Gripper sensors plug into a small junction box that rides on a swinging tool carrier. Design its body.

It stands on the flat floor of a pocket whose side walls rise 20 mm. Datum: the box's centre on that floor. M3 threads in the floor lie at (11, 18) and (−11, −18), 8 mm deep, but at (11, 18) the floor is only 5 mm thick and the thread goes through into a closed hollow. Four M8 sensor sockets, screwed in with M8 × 0.5, face sideways, two each way. Their plugs are 12.5 mm across and must pass over the pocket's walls. A 3 mm cable enters at the −y end through an M8 × 1 gland. Inside is a circuit board, 21 × 26 × 1 mm, with signal lamps at (±5, ±8.5) that must be seen from outside through 2.5 mm light pipes.

The box gets coolant, chips and knocks from workpieces, and needs IP65. It isn't repaired, only exchanged. 400 a year.

A plug of 12.5 mm has to clear 20 mm walls, so the sockets sit 26.5 mm above the floor, with 0.25 mm to spare. That sets the height at 34.5 mm.

Knocks rule out a thin plastic shell. I mill the body from 6061-T6 and anodise it, 28 × 42 mm in plan, with 3 mm side walls for the sockets and 5 mm end walls for the gland's thread.

It is hollowed from below, so the top has no joint except round the light pipes. The board goes in from the open side and is bonded under a ledge. A niche above it gives its parts room, and four 2.5 mm holes in the roof take the light pipes, which are glued in all round before the resin is poured. The cavity is then half filled with clear resin, which seals it without a lid or gasket.

Two diagonal corners stay solid as posts for long M3 screws. Their heads sit in open corner seats, 5.5 mm below the top, out of the way of workpieces. Screws 35 mm long reach 6 mm into the floor, so at (11, 18) they use all 5 mm of thread. Thread locker keeps coolant out of the hollow there.

CAD program (FreeCAD, mm):

```python
"""Distributor body."""

import FreeCAD as App
import Part
from FreeCAD import Vector

BOX_W = 28
BOX_L = 42
BOX_H = 34.5
BOX_R = 1
BOX_SCREW, BOX_SCREW_SEAT, BOX_SEAT_R = (11, 18), 5.5, 3.3
SOCKET_Y = 9.5
SOCKET_Z = 26.5
LAMP_X, LAMP_Y, LAMP_D = 5, 8.5, 2.5
BOX_WALL, BOX_END_WALL, BOX_POST, BOX_ROOM_R, BOX_LEDGE, BOX_CEILING, BOX_NICHE = 3, 5, 4.5, 3.5, 31, 32.5, (17.6, 27)
LOOM_GLAND = (8, 11, 12, 5)
SIDES = (-1, 1)
UP = Vector(0, 0, 1)
M3_CLEAR = 3.4


def round_uprights(solid, radius):
    """Rounds the vertical edges of a prism."""
    return solid.makeFillet(radius, [e for e in solid.Edges if e.BoundBox.ZLength > 1])


def rounded_box(width, length, height, radius, x=0, y=0, z=0):
    """A box with rounded vertical edges, centred on x, y and standing on z."""
    box = Part.makeBox(width, length, height, Vector(x - width / 2, y - length / 2, z))
    return round_uprights(box, radius)


def box_room():
    """The distributor's inside, with a post at each screw."""
    x, y = BOX_W / 2 - BOX_WALL, BOX_L / 2 - BOX_END_WALL
    half = [(x, -y), (x, y - BOX_POST), (x - BOX_POST, y)]
    points = [Vector(a, b, 0) for a, b in half + [(-a, -b) for a, b in half]]
    outline = Part.makePolygon(points + points[:1])
    return round_uprights(Part.Face(outline).extrude(UP * BOX_LEDGE), BOX_ROOM_R)


def box_seats():
    """Open corners for the two screw heads."""
    return [
        rounded_box(
            8 * BOX_SEAT_R, 8 * BOX_SEAT_R, BOX_SCREW_SEAT, BOX_SEAT_R,
            s * (BOX_SCREW[0] + 3 * BOX_SEAT_R), s * (BOX_SCREW[1] + 3 * BOX_SEAT_R), BOX_H - BOX_SCREW_SEAT,
        )
        for s in SIDES
    ]


def box_holes():
    # socket threads
    holes = [
        Part.makeCylinder(8 / 2, BOX_WALL + 4, Vector(e * BOX_W / 2, t * SOCKET_Y, SOCKET_Z), Vector(-e, 0, 0))
        for e in SIDES for t in SIDES
    ]
    # gland thread
    holes.append(Part.makeCylinder(LOOM_GLAND[0] / 2, BOX_END_WALL + 3, Vector(0, -BOX_L / 2, SOCKET_Z), Vector(0, 1, 0)))
    # lamp holes
    holes += [
        Part.makeCylinder(LAMP_D / 2, BOX_H - BOX_CEILING + 0.5, Vector(e * LAMP_X, t * LAMP_Y, BOX_H), -UP)
        for e in SIDES for t in SIDES
    ]
    # screw holes
    holes += [
        Part.makeCylinder(M3_CLEAR / 2, BOX_H - BOX_SCREW_SEAT + 0.5, Vector(s * BOX_SCREW[0], s * BOX_SCREW[1], 0))
        for s in SIDES
    ]
    return holes


body = rounded_box(BOX_W, BOX_L, BOX_H, BOX_R)
body = body.cut(box_room())
body = body.cut(rounded_box(*BOX_NICHE, BOX_CEILING, BOX_ROOM_R))  # room for the board's parts
for tool in box_seats() + box_holes():
    body = body.cut(tool)

result = body.removeSplitter()
Part.show(result)
```
